- The upright plate of a cross beam that joins two girders under a cart's deck.
- Datum: the cart's centre line and the top face of the beam's bottom flange.
- The girders' facing sides are 1240 mm apart.
- The beam's top flange has its underside 460 mm up. Fillet welds already run beneath the girders' top flanges at that height.
- A cable conduit of 42 mm diameter passes through, 300 mm up and 500 mm from the centre line: to the right in two of the beams, to the left in the other two.
- Deck load: 23 kN spread along the beam.
- One of the four also carries a drive unit, whose reaction of up to 2600 N m tries to bend the web out of its plane.
- Needed: 480 a year, all alike if possible.

The web fills the rectangle between the girders and the flanges, 1240 × 460 mm, and is laser-cut from S235.

Shear from the deck is small: half of 23 kN over 460 × 15 mm is under 2 MPa. The drive's reaction is the better reason for 15 mm, since it pushes the plate sideways, where thin plate is weak.

Both conduit positions are cut in every web. One hole stays empty in each beam, but a single part then serves all four places and can't be fitted the wrong way round. The holes are 43 mm across and set 0.5 mm high, so that the 42 mm tube lies in the bottom of its hole and needs no propping while it is welded.

The two upper corners are cut off by 20 mm to clear the girders' finished welds. The lower corners stay square.

The model, in CadQuery:

```python
"""Deep beam web, drawn flat: x from the cart's centre line, y up from the lowest point of the wheel flanges.
The top face of the beam's bottom flange lies at y = 260."""

import cadquery as cq

DECK_T = 15
DECK_HEIGHT = 740
TREAD_R, FLANGE_R, WHEEL_X = 175, 190, 745
RAIL_Z = FLANGE_R - TREAD_R  # off its track, the cart stands on its wheel flanges
DECK_Z = RAIL_Z + DECK_HEIGHT
UNDER_Z = DECK_Z - DECK_T
SIDES = (1, -1)
PLATE_T = 15
HEAVY_T = 20
SNIPE = 20
WEB_OUT = 870
WEB_IN = 2 * WHEEL_X - WEB_OUT
WEB_TOP = UNDER_Z - HEAVY_T
DEEP_BEAM_Z = 240
CONDUIT_D = 42
CONDUIT_X = 500
CONDUIT_Z = 560


def both_sides(*points):
    """The corners of an outline that is symmetric about its y axis, from those on the right."""
    return [*points, *((-x, y) for x, y in reversed(points))]


def tube_holes(d, *centres):
    """Holes with 1 mm of play, in whose bottoms the tubes lie."""
    return (
        cq.Workplane("XY")
        .pushPoints([(x, y + 0.5) for x, y in centres])
        .circle((d + 1) / 2)
        .extrude(PLATE_T)
    )


def beam_web(bottom):
    return (
        cq.Workplane("XY")
        .polyline(both_sides((WEB_IN, bottom + HEAVY_T), (WEB_IN, WEB_TOP - SNIPE), (WEB_IN - SNIPE, WEB_TOP)))
        .close()
        .extrude(PLATE_T)
        .cut(tube_holes(CONDUIT_D, *((a * CONDUIT_X, CONDUIT_Z) for a in SIDES)))
    )


result = beam_web(DEEP_BEAM_Z)
```
